- Front layer of a 22.3 mm thick vacuum flange to ISO 3669, CF160. It makes the seal. Datum: its front face.
- Seals on a flat copper gasket 2 mm thick, against an identical edge in the mating flange. Gasket recess 171.4 mm in diameter, knife tip 166.1 mm.
- The mating flange is 203 mm outside, with 20 clearance holes for M8 bolts on 181 mm. The bolts screw into this flange.
- Behind it, copper, titanium and aluminium are bonded over the whole area. An aluminium tube with a 146.0 mm bore is welded into the back, its end 19.3 mm from the datum; the bond must stay below 300 °C.
- Helium sprayed outside must reach the gasket.
- Vacuum of 1e-11 mbar, bake at 150 °C, many reopenings.
- 80 a year.

An edge that bites copper again and again needs steel, so this layer is 316L. It is turned after bonding, and the sealing flank is finished with a pointed turning tool, which reaches into the sharp root and leaves all marks running round the seal.

The tip lies 0.65 mm under the face. Two meeting faces leave 1.3 mm between tips, so each bites 0.35 mm into the gasket. The 20° flank drives copper against the recess wall, and a 20° back bevel leaves a 90° tip. The flank is held within 0.05 mm in depth and to Ra 0.8 µm.

The layer is 7 mm thick. That leaves 5.4 mm under the deepest point of the recess and puts nearly 7 mm of each M8 thread in steel, while the bond stays well away from the tube's weld.

Two half-round grooves, 1.5 mm wide, run from rim to recess between bolt holes and let helium in. The bore, 146.0 mm, continues the tube's.

The part in FreeCAD (millimetres):

```python
"""CF160 flange face."""

from math import cos, radians, sin, tan

import FreeCAD as App
import Part
from FreeCAD import Vector

WALL = 3.2  # of the aluminium tube, whose bore this layer continues
KNIFE_DEPTH, FLOOR_DEPTH = 0.65, 1.2  # under the flange's face
KNIFE_ANGLE = 20  # of flank and back bevel, which leaves a tip of 90 degrees
RIM_CHAMFER, HOLE_CHAMFER = 0.6, 0.3
LIP_CHAMFER = 0.2  # where the gasket enters the recess, and a hand the bore
LEAK_GROOVE = 1.5  # width of the half-round grooves that lead helium to the gasket


class CF160:
    """A fixed, tapped CF flange to ISO 3669, and its tube."""
    outside = 203
    bolt_circle = 181
    bolts = 20
    thread = 8  # metric coarse, the series
    recess = 171.4  # centres the copper gasket
    knife = 166.1
    tube = 152.4
    steel = 7  # thickness of the stainless layer
    bore = round(tube - 2 * WALL, 1)


def bolt_pattern(cf):
    """The holes straddle the leak-check grooves, which lie along y."""
    angles = [radians(90 + (2 * i + 1) * 180 / cf.bolts) for i in range(cf.bolts)]
    return [Vector(cos(a), sin(a), 0) * (cf.bolt_circle / 2) for a in angles]


def knife_profile(cf):
    """(r, z) of the CF gasket seat: bore, foot of the bevel, tip, root, top of the recess wall."""
    slope = tan(radians(KNIFE_ANGLE))
    return [(cf.bore / 2, -FLOOR_DEPTH),
            (cf.knife / 2 - slope * (FLOOR_DEPTH - KNIFE_DEPTH), -FLOOR_DEPTH),
            (cf.knife / 2, -KNIFE_DEPTH),
            (cf.recess / 2, -KNIFE_DEPTH - slope * (cf.recess - cf.knife) / 2),
            (cf.recess / 2, 0)]


cf = CF160

seat = knife_profile(cf)
section = [(cf.bore / 2, -cf.steel),
           (cf.outside / 2, -cf.steel),
           (cf.outside / 2, -RIM_CHAMFER),
           (cf.outside / 2 - RIM_CHAMFER, 0),
           (cf.recess / 2 + LIP_CHAMFER, 0),
           (cf.recess / 2, -LIP_CHAMFER),
           *seat[-2:0:-1],
           (cf.bore / 2 + LIP_CHAMFER, -FLOOR_DEPTH),
           (cf.bore / 2, -FLOOR_DEPTH - LIP_CHAMFER)]
# drawn in the YZ plane, so that the seams of the rim and lip fall in a leak-check groove
points = [Vector(0, r, z) for r, z in section]
profile = Part.Face(Part.makePolygon(points + points[:1]))
face = profile.revolve(Vector(0, 0, 0), Vector(0, 0, 1), 360)

holes = []
sink = cf.thread / 2 + HOLE_CHAMFER  # radius and depth of a 90 degree countersink
for p in bolt_pattern(cf):
    holes.append(Part.makeCylinder(cf.thread / 2, cf.steel + 2, p - Vector(0, 0, cf.steel + 1)))
    holes.append(Part.makeCone(0, sink, sink, p - Vector(0, 0, sink)))
face = face.cut(holes)

grooves = []
length = cf.outside - cf.recess + LEAK_GROOVE
along_y = App.Rotation(Vector(1, 0, 0), 90) * App.Rotation(Vector(0, 0, 1), 90)
for y in (-cf.outside / 2, cf.outside / 2):
    groove = Part.makeCylinder(LEAK_GROOVE / 2, length, Vector(0, 0, -length / 2))
    groove.Placement = App.Placement(Vector(0, y, 0), along_y)
    grooves.append(groove)
face = face.cut(grooves)

result = face.removeSplitter()
Part.show(result)
```
